The top of a hand-held control box, worn on a neck strap outdoors and used with gloves.

It closes a base 220 × 140 mm outside, with 8 mm corner radii. From the base's centre, M4 inserts 8 mm long sit at (±101, ±61), flush with its top face. That face is a rim 7 mm wide, which widens to 18 × 18 mm at the corners. M4 × 16 screws come from above. A foam seal, 3 mm thick, lies on that face and must end up at 2 mm.

The cover carries two drive sticks (36 mm across), an emergency stop with a 52 mm ring and a 28 mm push button. All have M22 necks, 26 mm nuts behind, and need 22.3 mm holes. The stop must be easy to hit with either hand.

Rain and drops are certain. We need 60 a year and have no budget for a mould.

Sixty a year without a mould points to printing. I print it in PA12 powder, which is tough enough for drops, and paint it to seal the surface.

The cover is 14 high with a 3 mm panel. The sticks sit at x = ±70, one for each hand. The stop lies between them, 25 mm nearer one long edge, and keeps about 30 mm from each stick's collar. The push button is 60 mm from it, out of the way.

A recess 2 mm deep holds the foam inside a 1.5 mm skirt. The skirt meets the base and stops the cover with the foam squeezed by a third. Small round pads do the same at each screw, so tightening can't bow the corners.

The screw heads sink 6 mm into the thick corners. That leaves 8 mm under each head, and the other 8 mm of screw fills the insert.

The model, in build123d:

```python
"""Box cover, drawn in place: z = 0 is the underside of the base, whose top face lies at z = 96."""

from build123d import *

PANEL_HOLE = 22.3
BOX_L, BOX_W, BOX_H, BOX_R, BOX_T, COVER_H = 220, 140, 110, 8, 3, 14
BOX_SEAM = BOX_H - COVER_H
RIM_W = 7
BOX_SKIRT = 1.5
BOX_CORNER = 18
BOX_SEAL_GAP = 2
BOX_SCREWS, BOX_SINK = [(u * (BOX_L - BOX_CORNER) / 2, v * (BOX_W - BOX_CORNER) / 2) for u in (-1, 1) for v in (-1, 1)], 6
STICK_X = 70
BOX_STOP_Y = -25
BOX_SWITCH_Y = 35
ON = (Align.CENTER, Align.CENTER, Align.MIN)
CLEAR = {3: 3.4, 4: 4.5, 5: 5.5, 6: 6.6, 8: 9, 10: 11, 12: 13.5, 20: 21}  # ISO 273


def box_outline(inset=0):
    with BuildSketch() as outline:
        RectangleRounded(BOX_L - 2 * inset, BOX_W - 2 * inset, BOX_R - inset)
    return outline.sketch


def box_mouth():
    """The opening inside the rim; the cover's screws stay outside it."""
    with BuildSketch() as mouth:
        Rectangle(BOX_L - 2 * RIM_W, BOX_W - 2 * BOX_CORNER)
        Rectangle(BOX_L - 2 * BOX_CORNER, BOX_W - 2 * RIM_W)
        fillet(mouth.vertices(), 4)
    return mouth.sketch


with BuildPart() as cover:
    extrude(Plane.XY.offset(BOX_SEAM) * box_outline(), COVER_H)
    fillet(cover.edges().group_by(Axis.Z)[-1], 2)
    extrude(Plane.XY.offset(BOX_SEAM) * box_mouth(), COVER_H - BOX_T, mode=Mode.SUBTRACT)
    extrude(Plane.XY.offset(BOX_SEAM) * box_outline(BOX_SKIRT), BOX_SEAL_GAP, mode=Mode.SUBTRACT)
    with Locations(*[(u, v, BOX_SEAM) for u, v in BOX_SCREWS]):
        Cylinder(4, BOX_SEAL_GAP, align=ON)
    with Locations(*[(u, v, BOX_H) for u, v in BOX_SCREWS]):
        CounterBoreHole(CLEAR[4] / 2, 8.5 / 2, BOX_SINK)
    with Locations(*[(u, v, BOX_H) for u, v in ((-STICK_X, 0), (STICK_X, 0), (0, BOX_STOP_Y), (0, BOX_SWITCH_Y))]):
        Hole(PANEL_HOLE / 2, BOX_T)

result = cover.part
```
